- End guard for a floodlight frame on a mast, one each side; 40 a year.
- Datum: top rear edge of the frame's uppermost rail.
- Three horizontal rails, 50 mm square hollow section and 400 mm long, are spaced 203 mm apart. The guard is welded to their ends.
- The rails are otherwise joined only at the middle, by a post.
- Two lamps hang from each rail, centred 81 mm below its centre line. Their glass is 93 mm ahead of the datum, and their fixings end 33 mm inside the rail ends.
- Allow a sideways knock of 300 N from a branch or scaffold at the front edge.
- Exposed to all weather, and galvanised with the frame. Each rail has a 10 mm vent hole in its underside, 15 mm from either end.

One flat plate does three jobs: it joins the rail ends, closes the tubes and takes side knocks ahead of the upper lamps. Its height follows from the rails: 2 × 203 + 50 = 456 mm.

It is 90 mm deep, so it reaches 40 mm past the rails' front and stops 3 mm behind the lamp glass. A 300 N knock on that overhang, spread over a 50 mm strip, gives 12 N m and 160 MPa in 3 mm plate, which S235 withstands.

The lower front corner is cut off by 42 mm, and both corners of the front edge have 4 mm radii. The plate ends with the lowest rail, so the bottom pair of lamps hangs below it unguarded. It is laser-cut, welded and galvanised. The rails' own vent holes let air out and zinc in and out, so the closed tubes can't burst in the bath and the plate needs no holes; they must stay open.

CAD program (FreeCAD, mm):

```python
"""Side guard, drawn lying flat: from the datum, x points ahead and y up, and z is the plate's thickness."""

import FreeCAD as App
import Part
from FreeCAD import Vector

TUBE = 50
SHEET = 3
LAMP_PITCH = 203
SIDE_GUARD_DEPTH, SIDE_GUARD_CORNER = 90, 42

foot, c = -2 * LAMP_PITCH - TUBE, SIDE_GUARD_CORNER
corners = [(0, 0), (0, foot), (SIDE_GUARD_DEPTH - c, foot), (SIDE_GUARD_DEPTH, foot + c), (SIDE_GUARD_DEPTH, 0)]
outline = Part.makePolygon([Vector(x, y, 0) for x, y in corners + corners[:1]])
plate = Part.Face(outline).extrude(Vector(0, 0, SHEET))

# the two upright edges on the outer side are round
round_edges = [
    e for e in plate.Edges
    if abs(e.CenterOfMass.x - SIDE_GUARD_DEPTH) < 0.01 and abs(e.CenterOfMass.z - SHEET / 2) < 0.01
]
result = plate.makeFillet(4, round_edges)
Part.show(result)
```
